- Holds the inner side of a gear motor under a robot car's deck and receives the ends of its two M3 bolts, which come from the outer side.
- A student drives the bolts with one hand and holds the motor with the other. No tool reaches the inner side.
- Datum: motor shaft height, on the gearbox's inner face; z up.
- Bolts at z ±8.75 mm, with about 5 mm of length beyond the gearbox; hand torque up to 0.5 N m.
- Deck: top at z 12.85 mm, 1.6 mm thick, with a slot 11.4 × 3.2 mm, of which 0.55 mm lies over the gearbox. The piece drops in from above and must stay up by itself.
- Keep above z −14 mm.
- Load: about 30 N downward at the bolts when a hand presses the car and the wheel tilts the gearbox.
- Indoor use; two a car, 12,000 a year.

With no room for a tool behind the motor, the bracket must contain the threads itself. A 1 mm sheet holds only two turns of M3, so two collars are drawn 1.1 mm out of the leg and tapped in the die. That gives 2.1 mm, or four turns. Full hand torque pulls about 0.5 N m ÷ (0.2 × 3 mm) = 830 N, which four turns in DC01 hold.

The steel over the hole sets the collars' thickness. At 4 mm outside, round a 2.8 mm hole for a forming tap, 1.1 mm of collar would take 7.0 mm³ of steel, and the sheet over the hole gives only 6.2 mm³, less the pilot hole. I therefore make them 3.6 mm outside: that takes 4.4 mm³ and leaves enough for a 1.5 mm pilot hole.

Leg and collar together are 2.1 mm deep and pass the 3.2 mm slot. The flange hooks over the deck, so the piece hangs there while the bolts are started.

The threads cannot shift to suit the bolts as a clearance hole would. I therefore set them 0.2 mm low in the leg, which leaves the tightened flange 0.2 mm above the deck. Under a hard push the gearbox can tilt until the flange lands. The 2.7 mm hole in the leg and the two in the flange carry nothing here.

CAD program (FreeCAD, mm):

```python
"""Tapped bracket. The leg's face at y = 0 meets the gearbox, which lies toward +y.

With the bolts tight, z = 0 is 0.2 mm above the height of the motor shaft.
"""

import FreeCAD as App
import Part
from FreeCAD import Vector

LEFT, RIGHT = -1, 1
SIDES = (LEFT, RIGHT)
BOARD = 1.6
M3, M3_HOLE = 3, 3.2
WHEEL_R = 21
AXLE_Z = WHEEL_R
ROD_D = 2.5
BOX_HIGH = 22.5
BOLT_X = -21.5
BOLT_PITCH = 17.5
BOLTS = [(BOLT_X, s * BOLT_PITCH / 2) for s in SIDES]
DECK_Z = AXLE_Z + BOX_HIGH / 2
DECK_TOP = DECK_Z + BOARD
SHEET, BEND_R, LEG_WIDE, LEG_BELOW = 1, 0.5, 11, 12.7
FLANGE_Z, FLANGE_WIDE, EAR_FROM, FLANGE_END = DECK_TOP - AXLE_Z, 14, 1.3, 7.5
FLANGE_HOLES = [(s * 3.8, 4.4) for s in SIDES]
LEG_R, FLANGE_RADII = 0.8, (0.5, 0.9, 1.4)
ROD_HOLE = ROD_D + 0.2
THREAD_COLLAR = 1.1  # drawn out of the inner motor brackets and tapped for the bolts
THREAD_COLLAR_D = 3.6  # outside; the steel over the hole, less a 1.5 mm pilot hole, makes no more
HOOK_PLAY = 0.2  # between an inner bracket's flange and the deck, so that its threads always meet the bolts
TAPPED_HOLES = [y - HOOK_PLAY for _, y in BOLTS]


def prism(points, direction):
    """Solid drawn out from a closed polygon."""
    return Part.Face(Part.makePolygon(points + points[:1])).extrude(direction)


def edges_at(shape, *centres):
    """Edges whose middles lie at the given points."""
    return [e for e in shape.Edges if any(e.CenterOfMass.distanceToPoint(c) < 1e-3 for c in centres)]


def bracket_body():
    """Leg and flange, with the rod hole and the two flange holes that the rear axle's brackets use."""
    side = [(-SHEET, -LEG_BELOW), (0, -LEG_BELOW), (0, FLANGE_Z), (EAR_FROM + 1, FLANGE_Z),
            (EAR_FROM + 1, FLANGE_Z + SHEET), (-SHEET, FLANGE_Z + SHEET)]
    leg = prism([Vector(-LEG_WIDE / 2, y, z) for y, z in side], Vector(LEG_WIDE, 0, 0))
    leg = leg.makeFillet(BEND_R, edges_at(leg, Vector(0, 0, FLANGE_Z)))
    leg = leg.makeFillet(BEND_R + SHEET, edges_at(leg, Vector(0, -SHEET, FLANGE_Z + SHEET)))
    leg = leg.makeFillet(LEG_R, edges_at(leg, *[Vector(s * LEG_WIDE / 2, -SHEET / 2, -LEG_BELOW) for s in SIDES]))

    half = [(LEG_WIDE / 2, BEND_R), (LEG_WIDE / 2, EAR_FROM), (FLANGE_WIDE / 2, EAR_FROM), (FLANGE_WIDE / 2, FLANGE_END)]
    outline = half + [(-x, y) for x, y in reversed(half)]
    flange = prism([Vector(x, y, FLANGE_Z) for x, y in outline], Vector(0, 0, SHEET))
    for (x, y), radius in zip(half[1:], FLANGE_RADII):
        corners = [Vector(s * x, y, FLANGE_Z + SHEET / 2) for s in SIDES]
        flange = flange.makeFillet(radius, edges_at(flange, *corners))

    holes = [Part.makeCylinder(M3_HOLE / 2, 2 * SHEET, Vector(x, y, FLANGE_Z - SHEET / 2)) for x, y in FLANGE_HOLES]
    holes.append(Part.makeCylinder(ROD_HOLE / 2, SHEET, Vector(0, 0, 0), Vector(0, -1, 0)))
    return leg.fuse(flange).removeSplitter().cut(holes)


def bolt_cylinders(d):
    """Cylinders on the bolts' axes, from the gearbox to the ends of the collars."""
    return [Part.makeCylinder(d / 2, SHEET + THREAD_COLLAR, Vector(0, 0, z), Vector(0, -1, 0)) for z in TAPPED_HOLES]


bracket = bracket_body().fuse(bolt_cylinders(THREAD_COLLAR_D)).removeSplitter()
bracket = bracket.cut(bolt_cylinders(M3))

result = bracket.removeSplitter()
Part.show(result)
```
